Each main blade of a small helicopter turns in a round grip, and this arm twists the grip when a rod pushes it. Measure outward from the mast along the blade's pitch axis, and sideways from that axis. The grip has a flat 20 mm to the side, with M5 threads at 117 and 128 mm and a raised rib 8 mm wide and 3 mm high along it. The rod's ball is centred 27 mm out and 58 mm to the side; its M4 screw points outward, and the ball is 10 mm wide. The yoke between them reaches 27 mm sideways, narrowing to 20 mm at 100 mm out. The rod's force is about 260 N, up and down. 200 a year.

The ball sits 95 mm inboard of the screws, so the rod's 260 N tries to swing the arm on its foot with 25 N m. Two screws only 11 mm apart would each take 2.3 kN sideways. Instead a slot of 8.02 mm in the foot fits over the grip's rib, which takes that moment over 30 mm, and the screws just clamp.

From the foot the arm steps outward round the yoke and then runs in to the ball. Its narrowest neck, beside the foot, is about 7 mm thick and 22 mm high, with the height in the direction of the load. There 260 N bends it with about 32 MPa and twists it with about 38 MPa of shear.

Toward the ball the height tapers to 10 mm, because the moment falls off. 7075-T6 suits a reversing load once a turn. The part is milled in three set-ups: one for the outline, one for slot and taper, and one for the ball screw's thread.

The part in CadQuery (millimetres):

```python
"""Pitch arm."""

import cadquery as cq

PITCH = {3: 0.5, 4: 0.7, 5: 0.8, 6: 1, 8: 1.25, 10: 1.5}
CLEAR = {3: 3.4, 4: 4.5, 5: 5.5, 6: 6.6, 8: 9, 10: 11}
EYE_BALL_WIDE = 10
GRIP = 46
ARM_FLAT = 20
ARM_SCREWS = (117, 128)
ARM_TENON = 8  # left standing between the grip's flats, it keys the pitch arm
PITCH_BALL = (27, -58)


def tap(body, d, plane, spot, depth):
    """Blind tapped holes, with the drill's run under the thread."""
    start = cq.Workplane(plane, origin=spot)
    thread = start.circle(d / 2).extrude(depth)
    run = start.circle(round(d - PITCH[d], 1) / 2).extrude(depth + 2 * PITCH[d])
    return body.cut(thread).cut(run)


def make_pitch_arm():
    x, y = PITCH_BALL[0] + EYE_BALL_WIDE / 2, PITCH_BALL[1]

    # (x, y, corner radius)
    corners = [
        (134, -ARM_FLAT, 0),
        (104, -ARM_FLAT, 0),
        (98, -28, 6),
        (46, y + 5, 10),
        (x, y + 5, 0),
        (x, y - 5, 0),
        (48, y - 5, 10),
        (100, -40, 8),
        (106, -ARM_FLAT - 9, 3.2),
        (134, -ARM_FLAT - 9, 2),
    ]
    arm = (
        cq.Workplane("XY", origin=(0, 0, -11))
        .polyline([(u, v) for u, v, _ in corners])
        .close()
        .extrude(22)
    )
    for u, v, r in corners:
        if r:
            arm = arm.edges(cq.selectors.NearestToPointSelector((u, v, 0))).fillet(r)

    outline = (
        cq.Workplane("XZ")
        .polyline([(x, -5), (98, -11), (134, -11), (134, 11), (98, 11), (x, 5)])
        .close()
        .extrude(70)
    )
    arm = arm.intersect(outline)

    flat = cq.Workplane("XZ", origin=(0, -ARM_FLAT, 0))
    groove = (
        flat.center(115, 0)
        .rect(50, ARM_TENON + 0.02)
        .extrude(GRIP / 2 + 0.2 - ARM_FLAT)
    )
    screws = (
        cq.Workplane("XZ", origin=(0, -ARM_FLAT, 0))
        .pushPoints([(u, 0) for u in ARM_SCREWS])
        .circle(CLEAR[5] / 2)
        .extrude(9)
    )
    arm = arm.cut(groove).cut(screws)
    return tap(arm, 4, "YZ", (x, y, 0), 8)


result = make_pitch_arm()
```
